- Holds six lenses over six LEDs and carries the boards and a heat sink of about 0.1 kg inside a lamp head.
- Datum: front face of the LED board, on the beam's centre line; z toward the lenses.
- LEDs: 3 by 2, at 27.8 and 33.9 mm. Lenses: at 27 and 33 mm, rim 25.5 mm across and 1.2 mm thick, its back at z = 18.6. Each has a lug, 7 mm across and 2.9 mm deep, 12.3 mm from its centre toward the other row.
- No LED may light a neighbour's lens.
- A flat mask lies on the front at z = 19.85. Two pegs on its back, 3.2 mm across and 2 mm long, enter the carrier at (-42.5, -27) and (42.5, 27).
- LED board and sink: screws from behind at (±42.5, ±27). Control board: front face at z = 8, screws at (59, ±26).
- The front shell's bosses, 6 mm across, end at z = 15, at (59, ±12) and (-59, ±20).
- Room: 160 by 76 mm. About 70 °C at the sink. 8,000 yearly.

One moulding sets every distance between LEDs and lenses, so their spacing doesn't depend on a stack of pieces. Black polycarbonate blocks the light and keeps its shape at 70 °C with more margin than ABS.

A 134 by 66 mm plate, 2.5 mm thick, forms the front. Behind each lens a cone with a 1.5 mm wall runs down to the LED board, from 23 mm across at the lens to 9 mm at the LED. The LEDs sit up to 0.9 mm off the cones' axes, well inside that opening.

Each lens drops into a seat 1.25 mm deep, so its 1.2 mm rim lies just below the mask. A pocket takes the lug and sets the lens's turn.

Bosses reach back to each board's own level, with holes for tapping screws; they are cored from the front to keep the walls even, and two of these holes take the mask's pegs. Four cups drop over the shell's bosses, and their 2 mm floors take the screws that clamp the optics.

CAD program (CadQuery, mm):

```python
"""Lens carrier. Seats the lenses, shades the LEDs from each other, and carries both boards and the heat sink.

z = 0 lies 5 mm behind the brief's datum: the LED board's front face is at led_z.
"""

from math import radians, tan
import cadquery as cq

wall = 2.5
draft = 1
boss_d = 6
clear_d = 3.4
abs_pilot_d, pc_pilot_d = 2.35, 2.5
lens_pitch = (27, 33)
lens_d = 25.5
lens_clear_d = 23
lens_rim = 1.2
lens_lug_d, lens_lug_h, lens_lug_y = 7, 2.9, 12.3  # takes a gate half as thick as the lens
land_z, gasket_t, gasket_squeeze = 30, 2, 0.65
cover_t = 2
mask_t = 1.8
flange_z = land_z - gasket_t + gasket_squeeze - cover_t
mask_z = flange_z - mask_t
seat_z = mask_z - lens_rim - 0.05
carrier_size, carrier_z, cup_z = (134, 66), mask_z - wall, 20
cone_wall, cone_tip_r = 1.5, 4.5
carrier_screws = [(59, 12), (59, -12), (-59, 20), (-59, -20)]
sink_screws = [(x, y) for x in (-42.5, 42.5) for y in (-27, 27)]
control_screws = [(59, 26), (59, -26)]
led_z, control_z = 5, 13


def taper(d, z0, z1, angle=0.5):
    """A drafted boss or core pin, d across at z0 and growing toward z1."""
    h = z1 - z0
    return cq.Solid.makeCone(d / 2, d / 2 + h * tan(radians(angle)), h, cq.Vector(0, 0, z0))


def pilot(z, depth, d=abs_pilot_d):
    """The cored hole for a tapping screw that enters at z."""
    return taper(d, z, z + depth, -0.5)


def lens_places():
    """The six lenses, each with its lug toward the other row."""
    dx, dy = lens_pitch
    return [
        cq.Location(cq.Vector(x, y, 0), cq.Vector(0, 0, 1), 180.0 * (y > 0))
        for x in (-dx, 0, dx)
        for y in (-dy / 2, dy / 2)
    ]


def lug_pocket(grow=0):
    """The room for a lens's lug"""
    pocket = taper(lens_lug_d + 0.2 + 2 * grow, seat_z - lens_lug_h - 0.2 - grow, mask_z)
    return pocket.translate(cq.Vector(0, lens_lug_y, 0))


def light_cone(grow=0):
    """The room between one LED and its lens."""
    return cq.Solid.makeCone(
        cone_tip_r + grow, lens_clear_d / 2 + grow, seat_z - led_z, cq.Vector(0, 0, led_z)
    )


def copies(shape, places):
    """The shape at each of the places."""
    return cq.Workplane("XY").pushPoints(places).eachpoint(lambda loc: shape.moved(loc))


carrier = (
    cq.Workplane("XY", origin=(0, 0, carrier_z))
    .rect(*carrier_size)
    .extrude(wall)
    .edges("|Z")
    .fillet(6)
)

lenses = lens_places()
carrier = (
    carrier.union(copies(light_cone(cone_wall), lenses))
    .union(copies(lug_pocket(cone_wall), lenses))
    .cut(copies(light_cone(), lenses))
    .cut(copies(lug_pocket(), lenses))
)
seats = (
    cq.Workplane("XY", origin=(0, 0, seat_z))
    .rarray(*lens_pitch, 3, 2)
    .circle(lens_d / 2 + 0.1)
    .extrude(mask_z - seat_z)
)
carrier = carrier.cut(seats)

carrier = (
    carrier.union(copies(taper(boss_d + 4, cup_z - 2, carrier_z, draft), carrier_screws))
    .cut(copies(taper(boss_d + 0.4, cup_z, mask_z, draft), carrier_screws))
    .cut(cq.Workplane("XY").pushPoints(carrier_screws).circle(clear_d / 2).extrude(mask_z))
)

for points, z in ((sink_screws, led_z), (control_screws, control_z)):
    carrier = (
        carrier.union(copies(taper(boss_d, z, carrier_z), points))
        .cut(copies(taper(clear_d, z + 9, mask_z), points))
        .cut(copies(pilot(z, 9, pc_pilot_d), points))
    )

result = carrier
```
